- Keeps hands and dirt away from a shuttle that runs inside a 1,006 mm long beam; one per machine, 60 a year.
- Datum: the beam's middle and lower edge, and the front of its two end blocks.
- End blocks: M5 threads in front at ±440 and ±480 mm, heights 24 and 69 mm. Their upper front edge is bevelled 2 mm, which leaves room for a bend. Their top, and that of the backbone plate behind, is at 94 mm; the backbone's rear is 75 mm behind the datum.
- The underside stays open for a sliding bar.
- Grease points to reach with the cover on: from the front at 247 mm right, heights 24 and 69 mm, at 247 mm left, height 24 mm, and at the middle, height 63 mm; from above at 247 mm left, 46 mm behind the datum.
- No working load. The beam rises and falls at up to 5.5 m/s² in oil mist, and operators wipe the cover by hand.

Front and top need closing and the underside must stay open, which is one angle: a single DC01 blank with one bend. The cover is 2 mm thick, 96 mm high and 77 mm deep over its outside.

The top flange lies on the end blocks and on the backbone along its whole length. With the bend, it stiffens the 834 mm between the end blocks, where nothing else supports the front.

Eight 6 mm holes for M5 screws leave 0.5 mm of play each way for bending tolerance. Five 10 mm holes let a grease gun's nozzle through, four in front and one on top, so the cover stays on for service. A sixth, at the upper left of the front, only completes the pattern.

All holes are cut in the flat blank. Edges and holes are broken 0.3 mm, because the cover is wiped by hand; that also helps the paint to hold.

CAD program (FreeCAD, mm):

```python
"""Beam cover.

x runs to the left from the beam's middle, y up, with the beam's lower edge at 1207, and z to the rear from the cover's face,
which lies 2 in front of the end blocks. So UP points to the rear here, and FRONT down.
"""

import math

import FreeCAD as App
import Part
from FreeCAD import Vector

SEAT = 1
LIFT_Z = 1220
LIFT_THROW = 50
BEAM_L, BEAM_REAR, BEAM_FRONT, BEAM_LOW, BEAM_TOP = 1006, -59, -136, 1207, 1303
BACKBONE_T, COVER_T = 10, 2
BACKBONE_FRONT = BEAM_REAR - BACKBONE_T
END_L = 86
END_X = (BEAM_L - END_L) / 2
COVER_SCREW_DX, COVER_SCREW_Z, GREASE_X = 20, (1231, 1276), 247
EDGE_BREAK = 0.3  # on the cut edges that a hand meets
NIPPLE_H = 20
UP = Vector(0, 0, 1)
FRONT = Vector(0, -1, 0)
SIDES = (-1, 1)


def pair(dx, y):
    return [(-dx, y), (dx, y)]


def drill(part, table):
    """Cut the holes of a table, each row with diameter, points, depth and direction."""
    cutters = [Part.makeCylinder(d / 2, deep, Vector(*p), into) for d, points, deep, into in table.values() for p in points]
    return part.cut(cutters)


def folded(low, top, depth, t):
    """The section of bent sheet at the beam's right end; the inner radius is one thickness."""
    def point(y, z):
        return Vector(-BEAM_L / 2, y, z)

    def line(a, b):
        return Part.LineSegment(point(*a), point(*b)).toShape()

    def bend(r):
        y, z, m = top - 2 * t, 2 * t, r * math.sqrt(0.5)
        return Part.Arc(point(y, z - r), point(y + m, z - m), point(y + r, z)).toShape()

    return Part.Face(Part.Wire([
        line((low, 0), (top - 2 * t, 0)),
        bend(2 * t),
        line((top, 2 * t), (top, depth)),
        line((top, depth), (top - t, depth)),
        line((top - t, depth), (top - t, 2 * t)),
        bend(t),
        line((top - 2 * t, t), (low, t)),
        line((low, t), (low, 0)),
    ]))


def cut_edges(part):
    """The outline of bent sheet on both its sides."""
    edges = []
    for edge in part.Edges:
        c = edge.CenterOfMass
        on_end = abs(abs(c.x) - BEAM_L / 2) < 0.001
        on_rim = abs(c.y - BEAM_LOW) < 0.001 or abs(c.z - COVER_DEPTH) < 0.001
        # the edges across the sheet's thickness stay sharp
        if (on_end or on_rim) and edge.Length > COVER_T + 0.1:
            edges.append(edge)
    return edges


YOKE_Z = LIFT_Z + LIFT_THROW
COVER_SCREWS = [p for z in COVER_SCREW_Z for p in pair(COVER_SCREW_DX, z)]
BEAM_NIPPLE_Y = BACKBONE_FRONT + SEAT - NIPPLE_H
COVER_DEPTH = BEAM_REAR - BEAM_FRONT
COVER_HOLES = {
    "screws": (6, [(s * END_X + x, z, 0) for s in SIDES for x, z in COVER_SCREWS], COVER_T, UP),
    "grease holes": (10, [(s * GREASE_X, z, 0) for s in SIDES for z in COVER_SCREW_Z], COVER_T, UP),
    "way to grease the lift follower": (10, [(0, YOKE_Z, 0)], COVER_T, UP),
    "top": (10, [(GREASE_X, BEAM_TOP, BEAM_NIPPLE_Y - BEAM_FRONT)], COVER_T, FRONT),  # to the left grease point that is reached from above
}

cover = folded(BEAM_LOW, BEAM_TOP, COVER_DEPTH, COVER_T).extrude(Vector(BEAM_L, 0, 0))
cover = cover.makeChamfer(EDGE_BREAK, cut_edges(cover))
cover = drill(cover, COVER_HOLES)
cover = cover.makeChamfer(EDGE_BREAK, [edge for edge in cover.Edges if edge.isClosed()])

result = cover
Part.show(result)
```
